We need the panel that closes the right side of a tracked robot's chassis above the track, carries the side trims and lets in cooling air. 300 a year.

Datum: x from the machine's middle, y forward from the slew axis, z from the floor.
- Tub wall: x = 150, y from -658 to 350; the panel is welded to it.
- Track below: top at z = 318, x from 160 to 300.
- Side trims lie on a plane at x = 293, with M8 bolts at (y, z) = (-590, 481), (-311, 470), (91, 430).
- The nose trim's vertical plane runs from (x, y) = (293, 200) to (202, 360): M8 at y = 318, z = 372; M4 at y = 338, z = 359 and 397.
- The rear plate's wing starts at (200, -658) and turns 15 degrees forward: M10 at x = 272, z = 394 and 448.
- Air grille underneath, 328 x 112 mm, centred at (226, -192), on four M6 screws 304 x 88 mm apart. Up to 350 m3/h passes.
- One M6 blanking screw, also underneath, at (268, -595).

Mud and stones strike it.

One piece has to join a tub wall, two trims and a rear plate, so I cut it from 3 mm S355 sheet and bend it three times. That leaves no seams between the faces that must line up.

The underside rises from z = 325 at the tub to 368 at the outer edge. It clears the track by 10 mm at the inside and about 50 mm at the outside, where the belt throws up stones. From there the skirt stands up at x = 293. Its ends turn in as two flanges, one along the nose trim and one along the rear plate's wing.

M8 and M10 bolts get clearance holes of 9 and 11 mm. The M4 and M6 screws are tapped straight into the sheet, which gives them four and three turns of thread, enough for trims and a grille. The air opening is 280 x 88 mm, smaller than the grille so that its rim has a seat. The 350 m3/h pass it at about 4 m/s.

CAD program (OpenSCAD, mm):

```openscad
// Right sponson.

$fn = 96;
eps = 0.01;

T2 = 1.9;
T3 = 3.04;
T6 = 6.35;
BEND_RADIUS = 6;
CLEARANCE_8 = 9;
CLEARANCE_10 = 11;
COVER_SCREW = 4;
TUB_HALF = 150;
TUB_REAR = -658;
TUB_FRONT = 350;
BODY_HALF = 293;
SPONSON_INNER = 325;
SPONSON_OUTER = 368;
SKIRT_TOP = 492;
WING_START = 200;
WING_ANGLE = 15;
NOSE_CORNER = [BODY_HALF, 200, 422];
NOSE_TIP = [202, 360, 412];

UNDER_ANGLE = atan2(SPONSON_OUTER - SPONSON_INNER, BODY_HALF - TUB_HALF);
NOSE_ANGLE = atan2(NOSE_CORNER[0] - NOSE_TIP[0], NOSE_TIP[1] - NOSE_CORNER[1]);

WING_BOLTS = [for (z = [394, 448]) [272, z]];  // x, z
SKIRT_BOLTS = [[-590, 481], [-311, 470], [91, 430]];  // y, z
NOSE_BOLT = [318, 372];  // y, z
INLET_CENTRE = [226, -192];  // the cooling air comes in here
INLET_SIZE = [328, 112];
INLET_HOLES = [for (u = [-1, 1], v = [-1, 1]) [u * 152, v * 44]];
SPONSON_BLANK = [268, -595];  // a blanking screw
TRIM_SCREWS = [for (z = [359, 397]) [338, z]];  // y, z

rear = TUB_REAR + (BODY_HALF - WING_START) * tan(WING_ANGLE);
front = NOSE_CORNER[1];

// Bend angles and the flat metal that each bend takes up on either side of its fold
reach = BEND_RADIUS + T3;
under_bend = 90 - UNDER_ANGLE;
tail_bend = 90 - WING_ANGLE;
under_setback = reach * tan(under_bend / 2);
nose_setback = reach * tan(NOSE_ANGLE / 2);
tail_setback = reach * tan(tail_bend / 2);

// Positions measured in the sloping panels, from their fold lines
function on_under(x, y) = [(x - BODY_HALF) / cos(UNDER_ANGLE), y];
function on_nose(y, z, out = 0) = [(y - front - out * sin(NOSE_ANGLE)) / cos(NOSE_ANGLE), z];
function on_wing(x, z, out = 0) = [(BODY_HALF - x + out * sin(WING_ANGLE)) / cos(WING_ANGLE), z];

// Section of a bend: the sheet arrives along +x with its outer face on y = 0 and turns left
module bend(angle, steps = 32) {
    setback = reach * tan(angle / 2);
    centre = [-setback, reach];
    leg = eps * [cos(angle), sin(angle)];
    function arc(r, a) = centre + r * [sin(a), -cos(a)];
    polygon(concat(
        [[-setback - eps, 0]],
        [for (i = [0 : steps]) arc(reach, angle * i / steps)],
        [arc(reach, angle) + leg, arc(BEND_RADIUS, angle) + leg],
        [for (i = [steps : -1 : 0]) arc(BEND_RADIUS, angle * i / steps)],
        [[-setback - eps, T3]]
    ));
}

module under() {
    translate([BODY_HALF, 0, SPONSON_OUTER])
        rotate([0, -UNDER_ANGLE, 0])
            linear_extrude(T3)
                difference() {
                    polygon([
                        on_under(BODY_HALF, rear + 12),
                        on_under(BODY_HALF, front - 12),
                        on_under(200, TUB_FRONT - 2),
                        on_under(TUB_HALF + 1, TUB_FRONT - 2),
                        on_under(TUB_HALF + 1, TUB_REAR + 2),
                        on_under(WING_START, TUB_REAR + 2)
                    ]);
                    translate([-under_setback, -1000])
                        square([under_setback + 1, 2000]);
                    translate(on_under(INLET_CENTRE[0], INLET_CENTRE[1])) {
                        offset(r = 8)
                            square([INLET_SIZE[1] - 24 - 16, INLET_SIZE[0] - 48 - 16], center = true);
                        for (p = INLET_HOLES)
                            translate([p[1], p[0]])
                                circle(d = 6);
                    }
                    translate(on_under(SPONSON_BLANK[0], SPONSON_BLANK[1]))
                        circle(d = 6);
                }
}

module skirt() {
    translate([BODY_HALF - T3, 0, 0])
        rotate([90, 0, 90])
            linear_extrude(T3)
                difference() {
                    polygon([
                        [rear + 12, SPONSON_OUTER],
                        [front - 12, SPONSON_OUTER],
                        [front, 380],
                        [front, 416],
                        [135, 468],
                        [-286, 468],
                        [-298, SKIRT_TOP],
                        [rear + 16, SKIRT_TOP],
                        [rear, 470],
                        [rear, 378]
                    ]);
                    translate([-1000, SPONSON_OUTER - 1])
                        square([2000, under_setback + 1]);
                    translate([front - nose_setback, 300])
                        square([nose_setback + 1, 250]);
                    translate([rear - 1, 300])
                        square([tail_setback + 1, 250]);
                    for (p = SKIRT_BOLTS)
                        translate(p)
                            circle(d = CLEARANCE_8);
                }
}

module nose() {
    translate([BODY_HALF, front, 0])
        rotate([90, 0, 90 + NOSE_ANGLE])
            translate([0, 0, -T3])
                linear_extrude(T3)
                    difference() {
                        polygon([[0, 380], [0, 416], on_nose(345, 406), on_nose(345, 350)]);
                        translate([-1, 300])
                            square([nose_setback + 1, 200]);
                        translate(on_nose(NOSE_BOLT[0], NOSE_BOLT[1], T2))
                            circle(d = CLEARANCE_8);
                        for (p = TRIM_SCREWS)
                            translate(on_nose(p[0], p[1], T2))
                                circle(d = COVER_SCREW);
                    }
}

module tail() {
    translate([BODY_HALF, rear, 0])
        rotate([90, 0, 180 + WING_ANGLE])
            linear_extrude(T3)
                difference() {
                    polygon([[0, 470], [0, 378], on_wing(240, 378), on_wing(240, 470)]);
                    translate([-1, 300])
                        square([tail_setback + 1, 200]);
                    for (p = WING_BOLTS)
                        translate(on_wing(p[0], p[1], T6))
                            circle(d = CLEARANCE_10);
                }
}

module bends() {
    // underside to skirt
    translate([BODY_HALF, front - 12, SPONSON_OUTER])
        rotate([90, 0, 0])
            rotate(UNDER_ANGLE)
                linear_extrude(front - rear - 24)
                    bend(under_bend);

    // skirt to nose, whose top edge slopes down from the fold
    nose_drop = nose_setback * (416 - 406) / on_nose(345, 406)[0];
    translate([BODY_HALF, front, 380])
        rotate(90)
            linear_extrude(416 - 380 - nose_drop)
                bend(NOSE_ANGLE);

    // skirt to tail
    translate([BODY_HALF, rear, 378])
        mirror([0, 1, 0])
            rotate(90)
                linear_extrude(470 - 378)
                    bend(tail_bend);
}

module right_sponson() {
    union() {
        under();
        skirt();
        nose();
        tail();
        bends();
    }
}

right_sponson();
```
